- What it does: hides and shields a ring of 20 countersunk screws at a robot's shoulder joint, and comes off by hand for service.
- Where it sits: in a groove with a floor 71 mm in radius, 12 mm wide, between two metal edges 72 mm in radius. Nothing may stand more than 0.5 mm above these edges, because people touch the arm.
- The screws' countersinks are 9.4 mm wide, with their centres 7 mm from one side of the groove. The heads lie just under the floor.
- Getting there: it has to pass over the 72 mm edge. A closed band goes onto the arm before the joint is shut, and waits beyond that edge until the screws are in. From 8.5 mm beyond the groove the arm is a drum 74.5 mm in radius, so a band 12 mm wide lies partly on it.
- Splashes, oil mist, 5 to 45 °C. It carries no load, and may turn at up to 120°/s.
- 2,000 a year.

The groove sets the width at 12 mm and the outside at about 72 mm in radius, which leaves the material and the grip to choose. NBR stands the oil mist and stretches enough to go on without tools.

I mould the ring closed. A strip with a joint would be quicker to fit, but the joint could open over a screw. For service the closed ring is rolled aside onto the drum. It can also come right off with the shoulder shut, along the arm and over the tool, once any hose on the arm is off. The longest way round, slantwise over a shoulder drum, is about 595 mm against the ring's 435 mm, so it stretches by 37% or a little more, which NBR bears. A new one goes on the same way.

The free inner radius is 69.25 mm, 1.75 less than the groove's floor, so the band lies on the floor stretched by 2.5%. To pass the edge and wait on the drum it stretches from 69.25 to 74.5 mm, or 7.6%, which is easy by hand. The groove's sides keep it from walking, but only while it lies tight.

A ring moulded only 0.25 mm under the floor's radius wouldn't surely stay tight. A moulded ring of this size can come out 0.35 mm or more too large in radius, and at 45 °C NBR outgrows the metal by about another 0.2 mm. That is 0.3 mm more than such a ring has to give, and a slack band can bulge out of a groove 1 mm deep and bare the screws. Of 1.75 mm, the same two leave about 1.2 mm, a stretch of 1.7%.

The section is a plain rectangle, 1.25 mm thick before it is stretched. In its groove it stands about 0.23 mm above the edges. The stretch also narrows it by 0.15 mm, but the countersinks end 0.3 mm from the groove's side, so it still covers them. It has no lips or ribs and can go on either way round.

CAD program (CadQuery, mm):

```python
"""Shoulder cover band."""

import cadquery as cq

BAND_THICK, BAND_GRIP = 1, 0.25
BAND_TIGHT = 1.5  # both radii are moulded smaller by this as well, so that a large or warm band still lies tight
r = 72  # outside
band = 12  # width of the band

floor = r - BAND_THICK

# Drawn free.
inside, outside = floor - BAND_GRIP - BAND_TIGHT, r - BAND_TIGHT

result = cq.Workplane("XY").circle(outside).circle(inside).extrude(band)
```
